The user of a tilting dividing head reads its angle from a scale on the swinging body. We need the fixed mark that the scale is read against.

- The scale is on the flat side of a round cheek of 62 mm radius, 46 mm from the head's middle plane. Its lines are one degree apart and run out to the rim.
- The mark must stand level with the tilt axis, beside the rim, and be readable to one degree.
- The part sits on the base's flat top, 5 mm below the tilt axis. An M5 hole there, tapped 8 mm deep, is 72.8 mm behind the axis and 38.5 mm from the middle plane.
- The cheek must clear it, as must a rib of 70 mm radius within 30 mm of the middle plane.
- It carries no load beyond knocks from hands and tools, among chips and coolant.
- Quantity: 2,000 a year.

One degree at 62 mm radius is 1.08 mm, so the mark has to be fine and lie in the same plane as the scale. If it stood behind the scale, the reading would change with the position of the eye.

A block of 19 × 15 × 8.5 mm, milled from free-cutting steel bar and blackened, puts its side flush with the scale at 46 mm. Its end stands 0.3 mm from the rim. The index line is a vee 0.3 mm deep and 0.35 mm wide, a third of a degree. It is cut 5 mm above the underside, so the base's top sets its height and nothing needs adjusting up or down.

One M5 cap screw holds the block. The 10 mm counterbore is 5.3 mm deep and hides the 5 mm head, leaving 3.2 mm of steel beneath it. The 5.5 mm hole gives 0.25 mm of play each way, enough to set the block flush and clear of the rim before tightening.

CAD program (CadQuery, mm):

```python
"""Tilt index.

The origin is on the base's top, 62.3 mm behind the tilt axis and 46 mm from the middle plane.
X points toward the tilt axis, Y toward the middle plane and Z up.
"""

from math import radians, tan
import cadquery as cq

BASE_H = 95
CENTRE_H = 100
TICK_DEEP = 0.3
INDEX_L, INDEX_W, INDEX_H, INDEX_CORNER, INDEX_HOLE, INDEX_SEAT = 19, 15, 8.5, 1.5, (-10.5, 7.5), 3.2
INDEX_LINE = 6

block = (
    cq.Workplane("XY", origin=(-INDEX_L, 0, 0))
    .box(INDEX_L, INDEX_W, INDEX_H, centered=False)
    .edges("|Z and >X and <Y")
    .chamfer(INDEX_CORNER)
    .faces(">Z")
    .workplane(origin=(*INDEX_HOLE, INDEX_H))
    .cboreHole(5.5, 10, INDEX_H - INDEX_SEAT)
)

# index line
half = TICK_DEEP * tan(radians(30))
line = (
    cq.Workplane("YZ", origin=(0, 0, CENTRE_H - BASE_H))
    .polyline([(TICK_DEEP, 0), (0, half), (0, -half)])
    .close()
    .extrude(-INDEX_LINE)
)

result = block.cut(line)
```
